This fin steadies a survey drone in yaw and is also its rear foot. It hangs under the tail, whose belly is at z 212 above the floor, and ends at z 3 on a 3 mm wear sole; a hard landing with drift pushes 210 N up and 131 N sideways near y 1597, measured aft from the nose. Two metal posts 3 mm thick reach down from the fuselage to z 160 at y 1462 and 1524, 14 and 12 mm wide at the belly and 8 mm at their ends, the pusher propeller sweeps the space behind y 1690, and 150 fins are needed a year, for use in rain and dust.

Sideways load is what shapes this piece: 131 N at 209 mm below the belly makes 27 N m at the root. The glued root alone would tend to peel, so the two posts must take it inside the fin.

I sinter the fin in PA12, because a hollow streamlined body with deep sockets comes out in one piece. Its chord grows from 56 mm at the foot to 151 mm at z 170, and its thickness from 8.2 to 17.2 mm, as the moment grows upward. The section is a symmetrical aerofoil, and the foot ends well ahead of the propeller.

The walls are 1.8 mm where the section is thickest, and thin to 1.1 mm towards the trailing edge. Below z 25 the fin is solid, where it meets the ground. Each post sits in a web 11 mm thick with 0.15 mm of glue round it. The root is closed to give a bonding face on the belly; two 7 mm holes in it let the powder out and are covered afterwards. The piece is laid at 45° for the build chamber.

CAD program (build123d, mm):

```python
"""Ventral fin. Its root is closed and bonded to the belly; the posts of the two tail frames are bonded into its webs."""

import math
from bisect import bisect
from copy import deepcopy
from functools import cache
from build123d import *

FORMER = 4
PLATE = 3.04
PRINT_WALL = 1.8
BOND = 0.15
DRAFT = 1.5
NOSE_Z, SHAFT_Z, TAIL_END = 243, 249, 1640
FUSELAGE = (
    (0, 9, 234, NOSE_Z, 252, 2, 2),
    (15, 20, 227, NOSE_Z, 262, 2, 2),
    (50, 40, 214, NOSE_Z, 285, 2, 2.1),
    (115, 67, 194, 244, 317, 2.1, 2.3),
    (210, 95, 176, 247, 352, 2.2, 2.6),
    (330, 115, 164, 252, 377, 2.3, 2.9),
    (470, 123, 161, 258, 387, 2.4, 3),
    (620, 120, 163, 263, 382, 2.4, 3),
    (760, 106, 170, 265, 369, 2.3, 2.8),
    (900, 82, 185, 264, 348, 2.2, 2.5),
    (1040, 58, 202, 261, 326, 2.1, 2.2),
    (1180, 45, 210, 256, 307, 2, 2),
    (1340, 39, 212, 252, 295, 2, 2),
    (1500, 37, 212, 250, 288, 2, 2),
    (1600, 36, 213, SHAFT_Z, 285, 2, 2),
    (TAIL_END, 36, 213, SHAFT_Z, 285, 2, 2),
)
TAIL_FRAME_YS = (1460, 1522)
SHOE_T = 3
FIN = ((SHOE_T, 1569, 1625, 9), (25, 1541, 1620, 11), (55, 1515, 1613, 13), (100, 1478, 1600, 15), (170, 1440, 1591, 18), (228, 1404, 1594, 22))  # z, lead, trail, nominal thickness; the section comes out 0.8 thinner
FIN_POSTS = (14, 12)
FIN_POST_END = 8
FIN_POST_Z = 160
FIN_WEB = 11
FIN_NEST = 45  # lies aslant in the build chamber
BOOM = (
    (42, 3, 233, 236, 239, 2, 2),
    (45, 10, 228, 236, 244, 2, 2),
    (53, 19, 222, 236, 251, 2.1, 2.1),
    (70, 31, 217, 236, 258, 2.2, 2.2),
    (98, 41, 214, 237, 264, 2.4, 2.4),
    (130, 44, 216, 239, 266, 2.4, 2.4),
    (170, 38, 222, 242, 266, 2.4, 2.3),
    (210, 25, 232, 247, 265, 2.3, 2.2),
    (255, 16, 239, 252, 266, 2.2, 2.2),
    (340, 15, 243, 256, 270, 2.2, 2.2),
    (450, 15, 247, 261, 275, 2.2, 2.2),
    (525, 17, 248, 265, 281, 2.2, 2.4),
    (585, 20, 247, 270, 297, 2.5, 3),
    (660, 22, 247, 274, 308, 3, 3.2),
    (780, 22, 246, 271, 304, 3, 3.2),
    (835, 20, 245, 266, 291, 2.8, 3),
    (900, 16, 239, 255, 271, 2.3, 2.3),
    (1000, 16, 224, 239, 253, 2.2, 2.2),
    (1045, 25, 211, 229, 249, 2.3, 2.2),
    (1085, 38, 201, 221, 247, 2.4, 2.3),
    (1125, 44, 195, 218, 245, 2.4, 2.4),
    (1157, 41, 193, 216, 243, 2.4, 2.4),
    (1185, 31, 196, 215, 237, 2.2, 2.2),
    (1202, 19, 201, 215, 230, 2.1, 2.1),
    (1210, 10, 207, 215, 223, 2, 2),
    (1213, 3, 212, 215, 218, 2, 2),
)
ON_BASE = (Align.CENTER, Align.CENTER, Align.MIN)


def between(rows, at):
    """The row at that station, on curves that pass through the given rows and never overshoot them."""
    k = min(max(bisect([r[0] for r in rows], at) - 1, 0), len(rows) - 2)

    def rate(i, c):
        return (rows[i + 1][c] - rows[i][c]) / (rows[i + 1][0] - rows[i][0])

    def slope(i, c):
        if i in (0, len(rows) - 1):
            return rate(min(i, len(rows) - 2), c)
        p, q, a, b = rate(i - 1, c), rate(i, c), rows[i][0] - rows[i - 1][0], rows[i + 1][0] - rows[i][0]
        return 3 * (a + b) / ((a + 2 * b) / p + (2 * a + b) / q) if p * q > 0 else 0

    h = rows[k + 1][0] - rows[k][0]
    t = (at - rows[k][0]) / h
    return [at] + [(1 + 2 * t) * (1 - t) ** 2 * rows[k][c] + t * (1 - t) ** 2 * h * slope(k, c) + t * t * (3 - 2 * t) * rows[k + 1][c] + t * t * (t - 1) * h * slope(k + 1, c) for c in range(1, len(rows[0]))]


def hull_point(rows, y, turn):
    """A point on the port side of a body, from the keel (turn -90) to the crown (turn 90)."""
    _, half, keel, widest, crown, above, below = between(rows, y)
    c, s = math.cos(math.radians(turn)), math.sin(math.radians(turn))
    n, high = (above, crown - widest) if s > 0 else (below, widest - keel)
    r = (abs(c) ** n + abs(s) ** n) ** (-1 / n)
    return Vector(half * r * c, y, widest + r * s * (high - math.tan(math.radians(DRAFT)) * half * r * c))


def hull_section(rows, y, inset, past):
    points = []
    for turn in range(-90, 91, 15):
        spot = hull_point(rows, y, turn)
        normal = (hull_point(rows, y + 0.01, turn) - spot).cross(hull_point(rows, y, turn + 0.01) - hull_point(rows, y, turn - 0.01)).normalized()
        spot -= Vector(normal.X, 0, normal.Z) * (inset / (1 - normal.Y**2))
        points.append(Vector(max(-(past or 0), 0) if abs(turn) == 90 else spot.X, y, spot.Z))
    lean, step = math.tan(math.radians(DRAFT)), points[6].X * math.pi / 12

    def flank(side):
        return Edge.make_spline([Vector(side * p.X, y, p.Z) for p in points], [Vector(side, 0, lean) * step, Vector(-side, 0, lean) * step], parameters=list(range(13)), scale=False)

    if past is None:
        return Wire([flank(1), flank(-1)])
    past = max(past, 0)
    rim = [points[-1], points[-1] + Vector(-past, 0, past * lean), points[0] - Vector(past, 0, past * lean), points[0]]
    return Wire([flank(1), *(Edge.make_line(a, b) for a, b in zip(rim, rim[1:]) if (a - b).length > 0)])


@cache
def lofted_hull(rows, inset, past, closed):
    spans = [(a[0], b[0], max(2, round((b[0] - a[0]) / (12 if rows == BOOM else 80)))) for a, b in zip(rows, rows[1:])]
    stations = [first + (last - first) * k / count for first, last, count in spans for k in range(count)] + [rows[-1][0]]
    if closed:
        stations = [y for y in stations if stations[0] + inset <= y <= stations[-1] - inset]
    return Solid.make_loft([hull_section(rows, y, inset, past) for y in stations])


def hull(rows, inset=0.0, past=None, closed=False):
    """The body through rows, inset under its skin: whole, or its port half reaching past the parting or stopping short of it."""
    return deepcopy(lofted_hull(rows, inset, past, closed))


def strut_body(rows, inset=0.0):
    """An upright loft through symmetric streamlined sections (NACA four-digit thickness)."""
    wires = []
    for z, lead, trail, thickness in rows:
        lead, trail, half = lead + 3 * inset, trail - 5 * inset, thickness / 2 - inset
        shares = [(k / 8) ** 2 for k in range(9)]
        flank = [(0.85 * p**0.5 + 10 * (half - 0.85) * (0.2969 * p**0.5 - 0.126 * p - 0.3516 * p**2 + 0.2843 * p**3 - 0.1036 * p**4), lead + (trail - lead) * p, z) for p in shares]
        points = [(-x, y, z) for x, y, z in flank[:0:-1]] + flank
        wires.append(Wire([Edge.make_spline(points, parameters=list(range(17))), Edge.make_line(points[-1], points[0])]))
    return Solid.make_loft(wires)


def on_surface(solid, start, way, x_dir):
    """Where a line from outside meets a solid, with z along the outward normal."""
    spot, normal = min(solid.find_intersection_points(Axis(start, way)), key=lambda hit: (hit[0] - Vector(start)).length)
    normal = normal if normal.dot(Vector(way)) < 0 else -normal
    if abs(spot.X) < 0.1:
        spot, normal = Vector(0, spot.Y, spot.Z), Vector(0, normal.Y, normal.Z).normalized()
    return Plane(spot, Vector(x_dir) - normal * normal.dot(Vector(x_dir)), normal).location


@cache
def on_belly(x, y):
    return on_surface(hull(FUSELAGE), (x or 0.01, y, 0), (0, 0, 1), (1, 0, 0))


def frame_place(y):
    return Plane.XZ.offset(-y - FORMER / 2).location


def fin_post(k, grow=0.0):
    """The leg of a tail frame that is bonded into the fin, seen from the front."""
    half, keel = FIN_POSTS[k] / 2 + grow, between(FUSELAGE, TAIL_FRAME_YS[k])[2]
    flank = [(FIN_POST_END / 2 + grow, FIN_POST_Z - 10 * grow), (half, keel - 5), (half, keel + 10)]
    with BuildSketch() as post:
        Polygon(*flank, *[(-x, z) for x, z in flank[::-1]], align=None)
    return post.sketch


root, frames = FIN[-1], [frame_place(y) for y in TAIL_FRAME_YS]
sockets = [frame * fin_post(k, BOND) for k, frame in enumerate(frames)]
with BuildPart() as hollow:
    add(strut_body([*FIN[1:-1], (root[0] + 1, *root[1:])], PRINT_WALL))
    add(hull(FUSELAGE, -BOND - PRINT_WALL), mode=Mode.SUBTRACT)
    with Locations(*[(0, frame.position.Y, FIN_POST_Z) for frame in frames]):
        Box(40, FIN_WEB, 100, align=ON_BASE, mode=Mode.SUBTRACT)
    with Locations(*[on_belly(0, y + 24).position for y in TAIL_FRAME_YS]):
        Cylinder(3.5, 12)  # lets the powder out
with BuildPart() as fin:
    add(strut_body(FIN))
    add(hollow.part, mode=Mode.SUBTRACT)
    add(hull(FUSELAGE, -BOND / 2), mode=Mode.SUBTRACT)
    for socket in sockets:
        extrude(socket, amount=PLATE / 2 + BOND, both=True, mode=Mode.SUBTRACT)
with BuildPart() as nested:
    add(Rot(-FIN_NEST, 0, 0) * fin.part)

result = nested.part
```
